When a wearer's knees give way in a walking trainer, the shins press forward. This part catches one shin and passes the push to a flat plate beside the leg. Forty are needed a year.

- The plate has four M4 threads on a 28 mm square; their centre is the datum. Nothing may stand proud on the leg's side.
- The shin's axis runs upright, 74 mm from the plate's face. Shins are 90 to 115 mm across, with 10 mm of padding between.
- The push is 670 N forward, at the shin's axis.
- A strap, 50 wide and 1.5 thick, closes the back of the leg. One end is fixed for good to the front of this part; the other passes through its rear edge and returns on itself.
- The leg must go in from behind without threading the foot through.

Thick and thin shins must both lie in it, and the leg enters from behind, so the shell is an open L. A flat of 40 mm sits on the plate. Ahead of it the sheet turns 90° at 60 outside radius and runs on 30 mm, so it ends 90 mm from the plate, past the shin's axis.

The push bends the front pair of screw holes with 670 N × 74 mm = 50 N m. With 80 mm of height, less two countersinks, and 4 mm of sheet, that is 300 MPa. Soft 5052 would fold, so it is 7075. It is cut flat and rolled; the tightest inside radius is 36, nine times the thickness, which is near the least that such hard sheet takes cold.

Behind, a 24 mm lip leans 40° toward the leg. Its slot, 56 by 5, leaves a 6 mm bar for the strap to turn about. Three rivet holes near the front end hold the strap's other end. In plain holes, domed rivets would stand 2.4 mm proud on the leg's side, 75 mm from the plate, just where the shin presses. So these holes are countersunk on that side, 90° to 7 mm across, which takes 1.4 mm of the 4 mm sheet. The rivets are solid, with their domed heads out on the strap and their tails hammered flush in the countersinks.

The model, in OpenSCAD:

```openscad
// Shank cuff.

$fn = 192;
eps = 0.01;

CLEAR = 4.5;
SINK = 2.24 * 4;  // ISO 10642 heads
RIVET_HOLE = 4.2;
RIVET_SINK = 7;  // sunk on the leg's side, where the rivets' tails are set flush

WEBBING_W = 50;
CUFF_T = 4;
CUFF_H = 80;
CUFF_SIDE = 40;
CUFF_BACK = 30;
CUFF_LIP = 24;
CUFF_LIP_BEND = [40, 40];  // radius, angle
CUFF_SCREW_PITCH = 28;
CUFF_RIVETS = [-15, 0, 15];
CUFF_BAR = 6;
CUFF_SLOT = 5;
CUFF_CORNER = 10;

radius = 60;  // the outer radius of the shell's front bend
rows = [-CUFF_SCREW_PITCH / 2, CUFF_SCREW_PITCH / 2];  // the heights of its screws

lip_centre = [-CUFF_SIDE / 2, CUFF_LIP_BEND[0]];
front_centre = [CUFF_SIDE / 2, radius];
along = [cos(CUFF_LIP_BEND[1]), -sin(CUFF_LIP_BEND[1])];
out = [-sin(CUFF_LIP_BEND[1]), -cos(CUFF_LIP_BEND[1])];

function arc(centre, r, from, to) =
    let (n = ceil($fn * abs(to - from) / 360))
    [for (i = [0:n]) let (a = from + (to - from) * i / n) centre + r * [cos(a), sin(a)]];

// The tip of the cuff's short lip, so deep inside its outer face.
function lip_tip(depth) = lip_centre + out * (CUFF_LIP_BEND[0] - depth) - along * CUFF_LIP;

// On the outer face of the lip, from its tip. X runs toward the cuff plate, and Z outward.
module cuff_lip() {
    translate(lip_tip(0)) rotate([90, 0, -CUFF_LIP_BEND[1]]) children();
}

// On the outer face of the long end, from its edge. X runs along Y, and Z outward.
module cuff_end() {
    translate([CUFF_SIDE / 2 + radius, radius + CUFF_BACK, 0]) rotate([90, 0, 90]) children();
}

// The edge of the band, seen along Z.
module band_face() {
    lip_angle = 270 - CUFF_LIP_BEND[1];
    end_x = CUFF_SIDE / 2 + radius;
    end_y = radius + CUFF_BACK;
    polygon(concat(
        [lip_tip(0)],
        arc(lip_centre, CUFF_LIP_BEND[0], lip_angle, 270),
        arc(front_centre, radius, 270, 360),
        [[end_x, end_y], [end_x - CUFF_T, end_y]],
        arc(front_centre, radius - CUFF_T, 360, 270),
        arc(lip_centre, CUFF_LIP_BEND[0] - CUFF_T, 270, lip_angle),
        [lip_tip(CUFF_T)]
    ));
}

// Cuts through the thickness, below an outer face.
module pocket() {
    translate([0, 0, -CUFF_T - eps]) linear_extrude(CUFF_T + 2 * eps) children();
}

// What rounding takes off the two corners of an end, with the band toward +X.
module corners() {
    for (side = [0, 1])
        mirror([0, side])
            translate([0, CUFF_H / 2 - CUFF_CORNER])
                difference() {
                    translate([-eps, 0]) square(CUFF_CORNER + eps);
                    translate([CUFF_CORNER, 0]) circle(CUFF_CORNER);
                    // keeps the cutter clear of the band beyond the rounding
                    translate([CUFF_CORNER, -eps]) square([eps, CUFF_CORNER + eps]);
                }
    for (side = [-1, 1])
        translate([-eps, side * (CUFF_H / 2 + eps / 2) - eps / 2])
            square([CUFF_CORNER + eps, eps]);
}

// A countersunk hole through the band, from its mouth along +Z.
module sunk_hole(d, sink) {
    translate([0, 0, -eps]) cylinder(d = d, h = CUFF_T + 2 * eps);
    translate([0, 0, -eps]) cylinder(r1 = sink / 2 + eps, r2 = d / 2, h = (sink - d) / 2 + eps);
}

module slot(length, width) {
    hull()
        for (side = [-1, 1])
            translate([0, side * (length - width) / 2]) circle(d = width);
}

difference() {
    linear_extrude(CUFF_H, center = true) band_face();

    cuff_lip() pocket() corners();
    cuff_end() pocket() mirror([1, 0]) corners();

    for (z = rows, x = [-CUFF_SCREW_PITCH / 2, CUFF_SCREW_PITCH / 2])
        translate([x, CUFF_T, z]) rotate([90, 0, 0]) sunk_hole(CLEAR, SINK);

    for (z = CUFF_RIVETS)
        translate([CUFF_SIDE / 2 + radius - CUFF_T, radius + CUFF_BACK / 2, z])
            rotate([0, 90, 0]) sunk_hole(RIVET_HOLE, RIVET_SINK);

    cuff_lip() pocket()
        translate([CUFF_BAR + CUFF_SLOT / 2, 0]) slot(WEBBING_W + CUFF_SLOT + 1, CUFF_SLOT);
}
```
